- Tells a sampler's controller that its swinging arm is home, and ends the swing at fixed pins. Datum: shaft axis; z = 0 is the seat; 0° is the home direction.
- Seat: a ⌀21 disc that turns with the shaft, with M3 threads at radius 7.5, at 149° and −31°. A 6 mm square shaft passes through.
- Sensor at 0°: a slot 3.2 wide centred on radius 24, open at the top, from z −11.3 to −3.7. It must be dark at home.
- Travel −5° to +75°. Two ⌀6 pins on radius 17, at −31.3° and 101.3°, rise to z 3.5; contact should come 1 to 4° beyond the travel.
- The drive can push with 1 N m.
- A flat wall stands 25 mm from the axis in the 110° direction.
- Drips possible; 80 a year.

One strip can do both jobs: its end darkens the slot, and its edges meet the pins. I cut it from 1 mm stainless 304 by laser and fold it once, which needs no tool of its own.

The strip is 8 mm wide. With 6 mm pins on radius 17 it touches them asin(7/17) = 24.3° from their centres, 2° beyond the travel. It touches them 15.5 mm along the strip, so at 1 N m the pin pushes with 1,000/15.5 = 65 N, 5 mm from the disc's edge. In its own plane the strip sees 65 × 5/10.7 = 30 N/mm², so it does not bend.

The vane hangs at radius 23.5 to 24.5, down to z −10. It covers the top 6.3 mm of the slot and stays 1.3 above its floor. Its outer corners pass the slot's side with about 0.8 mm to spare, and the wall with about 2 mm.

A ⌀23 disc carries the two screw holes and a 9 mm hole for the square bar's corners.

The part in build123d (millimetres):

```python
"""Swing flag."""

import math
from build123d import *

def polar(radius, angle):
    return (radius * math.cos(math.radians(angle)), radius * math.sin(math.radians(angle)))


SHEET, BEND = 2, 2  # folded steel: thickness, inside radius
SHIM = 1  # thickness and bend radius of the sensor flags
CLEAR = {3: 3.4, 4: 4.5, 5: 5.5}
SWING_BEARING = 39
ARM_TURN = SWING_BEARING + 180
SLINGER_DIAMETER = 21
SLINGER_HOLES = [(-7.5, 0), (7.5, 0)]
VANE_TURN, VANE_RADIUS, VANE_WIDTH, VANE_DROP, VANE_HOLE = 70, 24, 8, 11, 9
UP = (Align.CENTER, Align.CENTER, Align.MIN)


def folded(path, thickness=SHEET, radius=BEND):
    """The section of a folded sheet: path is one face, and the metal lies to its left."""
    ways = [(Vector(b) - Vector(a)).normalized() for a, b in zip(path, path[1:])]
    lefts = [Vector(-way.Y, way.X) for way in ways]
    mitres = [lefts[0], *((a + b) / (1 + a.dot(b)) for a, b in zip(lefts, lefts[1:])), lefts[-1]]
    far = [tuple(Vector(point) + mitre * thickness)[:2] for point, mitre in zip(path, mitres)]
    with BuildSketch() as section:
        Polygon(*path, *far[::-1], align=None)
        for k in range(1, len(path) - 1):
            radii = (radius + thickness, radius) if ways[k - 1].cross(ways[k]).Z > 0 else (radius, radius + thickness)
            for corner, size in zip((path[k], far[k]), radii):
                fillet(section.vertices().sort_by_distance((*corner, 0))[0], size)
    return section.sketch


# Darkens the sensor while the arm is home; the strip's edges meet the stop pins
outside = VANE_RADIUS + SHIM / 2
with BuildPart() as flag:
    extrude(Plane.XZ * folded([(outside, SHIM - VANE_DROP), (outside, SHIM), (0, SHIM)], SHIM, SHIM), VANE_WIDTH / 2, both=True)
    Cylinder(SLINGER_DIAMETER / 2 + 1, SHIM, align=UP)
    Hole(VANE_HOLE / 2)
    with Locations([polar(x, ARM_TURN - VANE_TURN) for x, _ in SLINGER_HOLES]):
        Hole(CLEAR[3] / 2)

result = flag.part
```
